- Sits on the rear end of a robot joint's hollow motor shaft. It carries the motor's magnetic encoder ring, and a small bearing that steadies a wire tube running through the shaft.
- Datum: the brake's rear face, z = 0; z runs to the rear.
- Shaft: 24.98 mm across, ends at z = 1.2, with two flats 0.6 mm deep. The brake's bore round it is 30 mm for the last 2.3 mm before the datum. In front of that the brake's disc, 51 mm across, turns with the shaft; its rear face is at z = -2.4.
- Encoder ring: 37 × 44 mm, 5 mm thick, its front face at z = 4.8 within 0.05 mm.
- Bearing: 18 × 24 × 4 mm, from z = 2.2 to 6.2. The tube in it is 18 mm across and turns with the joint's output.
- A second encoder ring, 34.5 mm across, starts at z = 7.1 and turns with the tube.
- Up to 3,000 rpm; hardly any load. 600 a year.

Two encoder rings run one inside the other with 1.25 mm between them, so this hub has to keep the motor's ring and the tube's bearing on one axis. The 36.98 mm pilot and the 24 mm bearing seat are turned from the same side, in one setting. 6061-T6 keeps it light on a fast shaft, and there is no load that would ask for steel.

On the other side a 25 mm bore takes the last 3 mm of the shaft and is bonded there. A rib 1 mm thick parts the two bores. The shaft's end butts against it, which sets the height of the ring's seat, and its 21.2 mm hole leaves 1.6 mm round the tube.

The neck is 29 mm across and dips 1.8 mm into the brake's bore with 0.5 mm to spare all round, and 0.6 mm before the disc. The hub's top ends at 6.2 mm, 0.9 short of the second ring.

The part in CadQuery (millimetres):

```python
"""Encoder hub L. Here z = 0 is the joint's front end; the brake's rear face lies at z = 110."""

import cadquery as cq

GROUND_SLIP = 0.02
HUB_Z, SHAFT_END, TUBE_BALL_Z, MOTOR_RING_Z = -1.8, 1.2, 2.2, 4.8  # over the brake's back
MOTOR_RING = (37, 44, 5)
TUBE_SECTION = 3
TUBE_BALL_WIDTH = 4
EDGE = 0.3

encoder_z = 110
tube = 18
shaft = 25
tube_seat = tube + 2 * TUBE_SECTION  # outside of the centre tube's bearing
hub_neck = max(shaft, tube_seat) + 4

# Sits on the rotor shaft's end, and carries the motor's encoder ring and the centre tube's bearing.
bore, neck, rib, ball = shaft / 2, hub_neck / 2, tube / 2 + 1.6, tube_seat / 2
top = TUBE_BALL_Z + TUBE_BALL_WIDTH
pilot, rim = (MOTOR_RING[0] - GROUND_SLIP) / 2, MOTOR_RING[1] / 2 - 1

result = (
    cq.Workplane("XZ", origin=(0, 0, encoder_z))
    .polyline([
        (bore, HUB_Z + EDGE),
        (bore + EDGE, HUB_Z),
        (neck - EDGE, HUB_Z),
        (neck, HUB_Z + EDGE),
        (neck, SHAFT_END),
        (rim, SHAFT_END),
        (rim, MOTOR_RING_Z),
        (pilot, MOTOR_RING_Z),
        (pilot, top - EDGE),
        (pilot - EDGE, top),
        (ball + EDGE, top),
        (ball, top - EDGE),
        (ball, TUBE_BALL_Z),
        (rib, TUBE_BALL_Z),
        (rib, SHAFT_END),
        (bore, SHAFT_END),
    ])
    .close()
    .revolve(360, (0, 0, 0), (0, 1, 0))
)
```
